Core of a small trailing roller under an indoor robot. A soft tread is moulded round it afterwards, so the core has to hold that tread for life.

- Axle: a fixed steel rivet, 2.0 mm across.
- Fork: two legs 6.9 mm apart at the axle, which the roller may touch in turns.
- Finished roller: 13.0 mm across, with at least 2 mm of tread under its running face.
- Load: 2 N steady, more in a knock.
- Speed: up to 820 rpm, when the robot turns on the spot, both ways, with dust and pet hair about and nobody to oil it.
- Temperature: -10 to 50 °C.
- 50,000 a year.

With no oiling, the core has to be its own bearing. Acetal runs dry on steel, and 2 N over a 2 mm rivet and some 5 mm of bore is only 0.2 MPa. The bore is 2.2 mm, loose enough to spin freely with some dust in it, and its ends are chamfered.

The hub is 6.0 mm long and leaves about 0.45 mm at each fork leg. Only a small raised face, 4.8 mm across, can touch a leg, so the rubbing stays near the axle and the tread keeps clear.

For the tread I give it a rib round the middle, 2 mm wide and 0.5 mm high, on a 7.8 mm body. The soft material closes over the rib and can't slide off sideways. That leaves 2.1 mm of tread at the rib. The mould parts at the rib, where the gate is also covered later.

The part in CadQuery (millimetres):

```python
"""Roller hub. Along z, about its middle."""

import cadquery as cq

ROLLER_HUB_R = 4.4
ROLLER_W = 6.0
RIVET_D = 2.0


bore_r, half = (RIVET_D + 0.2) / 2, ROLLER_W / 2
side = [
    (bore_r + 0.3, half),
    (2.4, half),
    (2.6, half - 0.4),
    (ROLLER_HUB_R - 0.6, half - 0.4),
    (ROLLER_HUB_R - 0.5, 1.0),
    (ROLLER_HUB_R, 1.0),
]
hub = (
    cq.Workplane("XZ")
    .polyline([(bore_r, half - 0.3), *side, *[(r, -z) for r, z in side[::-1]], (bore_r, 0.3 - half)])
    .close()
    .revolve(360, (0, 0, 0), (0, 1, 0))
)

result = hub
```
